- Holds the M4 screw that stops a trumpet's moving slide.
- Datum: the axis of the fixed tube that carries the part, 13.5 mm outside. The slide's tube runs parallel, 20 mm above.
- The screw's line is square to both tubes. It leans 28 degrees from upright, passes 9.39 mm from the datum and points at the slide tube's axis. Call its point nearest the datum P.
- A lug on the slide sweeps past, reaching down the screw's line to 4.4 mm from P.
- The lug hits the screw's pin with 100 N along the tubes, at up to 7.6 mm from P.
- The screw is removed by hand for cleaning. The fixed tube's bore is reamed after this part is joined.
- 150 a year.

The lug's blow twists the post on its tube: 100 N × 7.6 mm = 760 Nmm on a seat of roughly 6 × 6 mm, about 20 MPa. That is too close to what soft solder holds for long, so the post is silver-brazed. The tube is reamed later anyway, which removes any distortion.

It is turned from free-cutting brass C360, 8 mm in diameter and 6 mm long, centred on P. Its end then lies 3 mm up the screw's line, 1.4 mm clear of the lug. The M4 thread runs right through, for full use of that length.

A cylindrical seat for the 13.5 mm tube, with 0.05 mm for braze, is cut into one side. It comes within 0.6 mm of the thread, where the brazed tube backs the wall. The ends are chamfered 0.4 mm, and two turned lines run round the outside.

CAD program (CadQuery, mm):

```python
"""Stop post. The origin is P and z runs up the screw's line; the fixed tube's axis runs along x, 9.39 mm away toward +y."""

from math import radians, sin
import cadquery as cq

SLEEVE_D = 13.5
GAP, EDGE = 0.05, 0.2  # braze gap, edge break
LINE_W = 0.5
LINE_DEPTH = 0.2
UPPER_Z = 61
LOWER_Z = 41
CROOK_R = (UPPER_Z - LOWER_Z) / 2
STOP_LEAN = 28
POST_D = 8
POST_H = 6
POST_LINES = (-1, 1)
M4 = 4
POST_OUT = 2 * CROOK_R * sin(radians(STOP_LEAN))


def band(inner, outer, z, h):
    return cq.Workplane("XY", origin=(0, 0, z)).circle(outer / 2).circle(inner / 2).extrude(h)


def seat(d, z):
    """The room for a round of diameter d, and its braze, that crosses the z axis at height z."""
    return cq.Workplane("YZ", origin=(0, 0, z)).circle(d / 2 + GAP).extrude(50, both=True)


post = (
    cq.Workplane("XY")
    .cylinder(POST_H, POST_D / 2)
    .edges("%CIRCLE")
    .chamfer(2 * EDGE)
)
for z in POST_LINES:
    post = post.cut(band(POST_D - 4 * LINE_DEPTH, POST_D, z - LINE_W / 2, LINE_W))
post = post.faces(">Z").workplane(origin=(0, 0, 0)).hole(M4)
post = post.cut(seat(SLEEVE_D, 0).translate((0, POST_OUT, 0)))

result = post
```
